Guide rails keep the bottles in line on our conveyor, and each hangs on two level rods that let it be moved in and out. Please design the rod: four per machine, 1200 a year.

The rail is 18 mm thick, and its back has a slot 6.4 mm wide at the mouth and 8.5 mm deep. An M6 nut lies in it, from 2 to 7 mm deep. The rod runs square to the rail through a clamping fork bored 12.06 mm. Measured from the chain's centre line, the fork's cheeks cover 92 to 105 and 115 to 128 mm. The rail's back must be able to move from 92 mm out to 18 mm past the centre line, with both cheeks still holding the rod.

A held queue of 12 kg, at a friction of 0.3, can push the rail with 35 N. Staff wipe everything down wet.

The rod must slide in a 12.06 mm bore and hold a rail on its end, so I start from 12 mm bright bar in 304 and turn only the ends.

Length comes from the rail's innermost place. Its back is then 18 mm past the centre line, and a 140 mm rod still reaches out to 122, 7 mm into the outer cheek.

The M6 end is 7.5 mm long. It passes right through the nut and stops 1 mm short of the slot's floor; a longer one would bottom there before the rail was tight. The 12 mm shoulder draws up against the lips on both sides of the slot.

Two flats, 10 mm across, take a spanner to tighten it. They begin 3 mm from the shoulder, which stays a full ring.

Fully in, the rail's face stands 128 mm from the fork. If one rod takes all 35 N sideways, the stress is 35 · 128 / 170 = 26 MPa.

The part in build123d (millimetres):

```python
"""Rail rod."""

from functools import cache
from build123d import *

RAIL_ROD_D, RAIL_ROD_L, ROD_FLATS = 12, 140, (10, 3, 11)  # flats: across, from, to
CUT = Mode.SUBTRACT


def pad(w, h, z0, z1, at=(0, 0), mode=Mode.ADD):
    with Locations((*at, (z0 + z1) / 2)):
        Box(w, h, abs(z1 - z0), mode=mode)


def turn(*corners, mode=Mode.ADD):
    """Revolves an outline of (diameter, z) corners about z."""
    with BuildPart(mode=Mode.PRIVATE) as body:
        with BuildSketch(Plane.XZ):
            Polygon(*[(d / 2, z) for d, z in corners], align=None)
        revolve(axis=Axis.Z)
    add(body.part, mode=mode)


def spanner_flats(across, start, end):
    with GridLocations(2 * across, 0, 2, 1):
        pad(across, 2 * across, start, end, mode=CUT)


@cache
def make_rail_rod():
    """Origin on the shoulder, which meets the rail's back; the rod runs away from the rail along +z, the M6 end points to -z."""
    with BuildPart() as rod:
        turn((0, -7.5), (4.6, -7.5), (6, -6.8), (6, 0), (RAIL_ROD_D, 0), (RAIL_ROD_D, RAIL_ROD_L - 1), (RAIL_ROD_D - 2, RAIL_ROD_L), (0, RAIL_ROD_L))
        spanner_flats(*ROD_FLATS)
    return rod.part


result = make_rail_rod()
```
